Needed: the rotor of a 92 mm axial fan that blows through a dense fin stack, 60,000 a year. Heights are from the fan's outlet face.

- Duty: 2,000 rpm, anticlockwise seen from the inlet; 78 m³/h free and 22 Pa, blowing towards the outlet.
- The housing's throat has a radius of 44.0 mm at its narrowest. The inlet face is at 25 mm; fixed struts and a centre dish, 33 mm across, end at 3.5 mm.
- It is driven by a steel motor cup, 28 mm outside, from 8 to 22 mm high, closed at the top. It must run true on the cup and never work loose.
- A fixed circuit board, 27 mm across, lies at 5 to 5.8 mm, inside the hub.
- Balance grade G6.3 with the motor, corrected by adding mass.
- Plastics must be rated V-0. Indoor air.

Seven blades reach a radius of 43 mm, 1.0 mm from the throat. Seen along the axis they do not overlap, so a two-part mould opens without slides. The material is PBT with 30 % glass, rated V0. The blades are cambered and swept, and 1.3 to 2.6 mm thick along the axis.

The hub continues the line of the 33 mm dish and ends 0.8 mm above it. Its roof is 2 mm thick and lies on the cup. Only the top 3 mm of the bore grips the cup by the full 0.1 mm on the diameter. That stretches the plastic by 0.1 / 28 = 0.36 %, and the short band keeps the pressing force down. Below it the bore widens, so that the grip fades out over another 2.9 mm; the rest leads the cup in and holds glue, which secures the joint if the plastic relaxes.

At the hub's open end a rebate, 3 mm high and 15.2 mm in radius, takes balancing putty and clears the board. The gate is in the middle of the roof, with a small well round it.

The model, in CadQuery:

```python
"""Impeller."""

import math
import cadquery as cq

FAN_T = 25
DISH_R = 16.5
TIGHT = 0.1  # on the diameter, where a moulding grips the motor
BLADES, TIP_R, HUB_R, HUB_Z, HUB_TOP, HUB_WALL, HUB_EDGE = 7, 43, 16.2, 4.3, 24, 2, 1.5
LEADING, TRAILING = [(-6, 12), (-6.9, 27), (-13.9, 45)], [(4.2, 12), (11.6, 27), (5.7, 45)]  # arcs, seen along the axis
STATIONS = (13, 19, 25, 31, 37, 44)
LEAD_Z, TRAIL_Z, CAMBER, CORNER_R = 23, 6.9, 1.9, 2.5
LEAD_T, BLADE_T, TRAIL_T = 1.3, 2.6, 2.2  # along the axis
CHANNELS = [((-1.5, 41.3), (9, 36.5)), ((1.5, 41.6), (8.3, 38.5)), ((4.2, 41.7), (7.5, 40.2))]
CHANNEL_W, CHANNEL_DEPTH = 0.5, 0.25
BAND_H, PUTTY_R, PUTTY_H = 3, 15.2, 3  # a band that grips the motor's cup; a rebate for balancing putty
DIMPLE_AT, DIMPLE_D, DIMPLE_DEPTH, GATE_D, WELL_D = (9.5, -5.1), 2.4, 0.2, 1.6, 3
CUP_D = 28
CUP_TOP = HUB_TOP - HUB_WALL


def turned(points):
    """The solid of revolution about z of a profile of (r, z)."""
    return cq.Workplane("XZ").polyline(points).close().revolve(360, (0, 0), (0, 1))


def arc_x(arc, y):
    """Where an arc that bulges towards +x crosses y."""
    edge = cq.Edge.makeThreePointArc(*(cq.Vector(*p) for p in arc))
    centre = edge.arcCenter()
    return centre.x + math.sqrt(edge.radius() ** 2 - (y - centre.y) ** 2)


def wing():
    """The cambered sections of one blade along y, a little longer than the blade."""
    crown = (LEAD_Z + TRAIL_Z) / 2 + CAMBER
    sections = []
    for y in STATIONS:
        lead, trail = arc_x(LEADING, y), arc_x(TRAILING, y)
        a, b, c = lead - 0.3, (lead + trail) / 2, trail + 0.3
        sections.append(
            cq.Workplane("XZ", origin=(0, y, 0))
            .moveTo(a, LEAD_Z)
            .threePointArc((b, crown), (c, TRAIL_Z))
            .lineTo(c, TRAIL_Z - TRAIL_T)
            .threePointArc((b, crown - BLADE_T), (a, LEAD_Z - LEAD_T))
            .close()
            .val()
        )
    return cq.Workplane(obj=cq.Solid.makeLoft(sections))


def under_wing(belly):
    face = belly.translate(cq.Vector(0, 0, LEAD_T / 2))
    return cq.Workplane(obj=cq.Solid.extrudeLinear(face, cq.Vector(0, 0, -HUB_TOP)))


def blade(sections, back):
    channels = cq.Workplane()
    for (x0, y0), (x1, y1) in CHANNELS:
        length = math.hypot(x1 - x0, y1 - y0)
        angle = math.degrees(math.atan2(y1 - y0, x1 - x0))
        channels = channels.moveTo((x0 + x1) / 2, (y0 + y1) / 2).slot2D(length + CHANNEL_W, CHANNEL_W, angle)
    floor = back.translate(cq.Vector(0, 0, -CHANNEL_DEPTH))
    skin = cq.Workplane(obj=cq.Solid.extrudeLinear(floor, cq.Vector(0, 0, 1)))
    channels = channels.extrude(FAN_T).intersect(skin)

    plan = (
        cq.Workplane()
        .moveTo(*LEADING[0])
        .threePointArc(LEADING[1], LEADING[2])
        .lineTo(*TRAILING[2])
        .threePointArc(TRAILING[1], TRAILING[0])
        .close()
        .extrude(FAN_T)
        .intersect(cq.Workplane().circle(TIP_R).extrude(FAN_T))
        .edges("|Z")
        .filter(lambda e: e.Center().y > TIP_R - 5)
        .fillet(CORNER_R)
        .cut(cq.Workplane().circle(HUB_R - 0.8).extrude(FAN_T))
    )
    return plan.intersect(sections).cut(channels)


def hub_bore():
    """The motor's cup is pressed into a straight band, up to the roof, and the narrow end of the drafted part that leads it in; glue fills the rest."""
    seat, ledge = (CUP_D - TIGHT) / 2, HUB_Z + PUTTY_H
    return turned([(0, HUB_Z), (PUTTY_R, HUB_Z), (PUTTY_R - 0.1, ledge), (seat + 0.2, ledge), (seat, CUP_TOP - BAND_H), (seat, CUP_TOP), (0, CUP_TOP)])


sections = wing()
largest = sorted(sections.faces().vals(), key=lambda f: f.Area())[-2:]
belly, back = sorted(largest, key=lambda f: f.Center().z)

root = under_wing(belly).intersect(
    turned([(0, HUB_Z), (DISH_R + 0.1, HUB_Z), (DISH_R + 0.4, HUB_TOP), (0, HUB_TOP)])
)  # under a blade the hub's draft runs the other way
impeller = turned([(0, HUB_Z), (DISH_R, HUB_Z), (HUB_R, HUB_TOP), (0, HUB_TOP)]).edges(">Z").fillet(HUB_EDGE)
for part in (root, blade(sections, back)):
    for i in range(BLADES):
        impeller = impeller.union(part.rotate((0, 0, 0), (0, 0, 1), i * 360 / BLADES))
impeller = impeller.cut(hub_bore())

top = cq.Workplane(origin=(0, 0, HUB_TOP))
impeller = impeller.cut(top.moveTo(*DIMPLE_AT).circle(DIMPLE_D / 2).extrude(-DIMPLE_DEPTH))
well = cq.Workplane(origin=(0, 0, HUB_TOP)).circle(WELL_D / 2).circle(GATE_D / 2).extrude(-DIMPLE_DEPTH)
impeller = impeller.cut(well)  # well round the gate

result = impeller
```
